If a robot's base axis overruns, something on the turning collar has to hit a cushioned stop. That something is this part.

- It sits in the underside of an aluminium collar, which has a 12 H7 bore 20 mm deep and an M8 thread continuing 14.5 mm beyond it.
- The stop's steel flag passes between 3 and 12 mm below the collar's underside.
- Screw heads lie 14 mm below the underside, and nothing may touch them.
- The blow is estimated at 6.6 kN sideways: 80 J taken over 21° at a radius of 66 mm, with the force rising evenly.
- It is fitted from below before the collar goes on, and must not work loose.
- The place is dry and enclosed.
- 400 a year.

A thread alone cannot take this blow. At the 6.2 mm relief, 6.6 kN on a 7.5 mm lever would give over 2,000 MPa. A plain 12 mm shank in the fitted bore therefore bears it, and the M8 thread only holds the pin in. At the mouth of the bore the bending stress is 6,600 × 7.5 / 169 = 293 MPa, which hardened and tempered 42CrMo4 stands. The steel is bought in that state, so nothing distorts after turning.

The shank is 11.98 mm across and 32 mm long: 20 in the bore and 12 below it. That covers the flag's full height and leaves 2 mm above the screw heads.

A relief 2.5 mm long behind the thread lets the shoulder seat on the bore's floor. There is no room for a head, so the tip has a slot 2 mm wide and 2.5 mm deep for a driver. The pin is blackened and set with thread locker.

The part in CadQuery (millimetres):

```python
"""J1 stop pin. Its shoulder lies on z = 0, with the thread below."""

import cadquery as cq

LEAD_IN = 0.5
SLIDE = 0.02
STOP_PIN_D = 12
STOP_PIN_OUT = 12
STOP_PIN_DEPTH = 20
STOP_THREAD, STOP_THREAD_LENGTH, STOP_RELIEF, STOP_SLOT = 8, 14, (6.2, 2.5), (2, 2.5)  # screwed home at 8 N m; the thread's relief, and the driver's slot

STOP_PIN_TIP, STOP_PIN_R = STOP_PIN_DEPTH + STOP_PIN_OUT, (STOP_PIN_D - SLIDE) / 2
THREAD_CHAMFER, SHOULDER_CHAMFER = 1.8 * LEAD_IN, 0.6 * LEAD_IN
STOP_PIN_PROFILE = [
    (0, -STOP_THREAD_LENGTH),
    (STOP_THREAD / 2 - THREAD_CHAMFER, -STOP_THREAD_LENGTH),
    (STOP_THREAD / 2, -STOP_THREAD_LENGTH + THREAD_CHAMFER),
    (STOP_THREAD / 2, -STOP_RELIEF[1]),
    (STOP_RELIEF[0] / 2, -STOP_RELIEF[1]),
    (STOP_RELIEF[0] / 2, 0),
    (STOP_PIN_R - SHOULDER_CHAMFER, 0),
    (STOP_PIN_R, SHOULDER_CHAMFER),
    (STOP_PIN_R, STOP_PIN_TIP - LEAD_IN),
    (STOP_PIN_R - LEAD_IN, STOP_PIN_TIP),
    (0, STOP_PIN_TIP),
]

piece = cq.Workplane("XZ").polyline(STOP_PIN_PROFILE).close().revolve(360, (0, 0), (0, 1))

# slot for the driver
piece = (
    piece.faces(">Z")
    .workplane(origin=(0, 0, STOP_PIN_TIP))
    .rect(STOP_PIN_D + 2 * STOP_SLOT[0], STOP_SLOT[0])
    .cutBlind(-STOP_SLOT[1])
)

result = piece
```
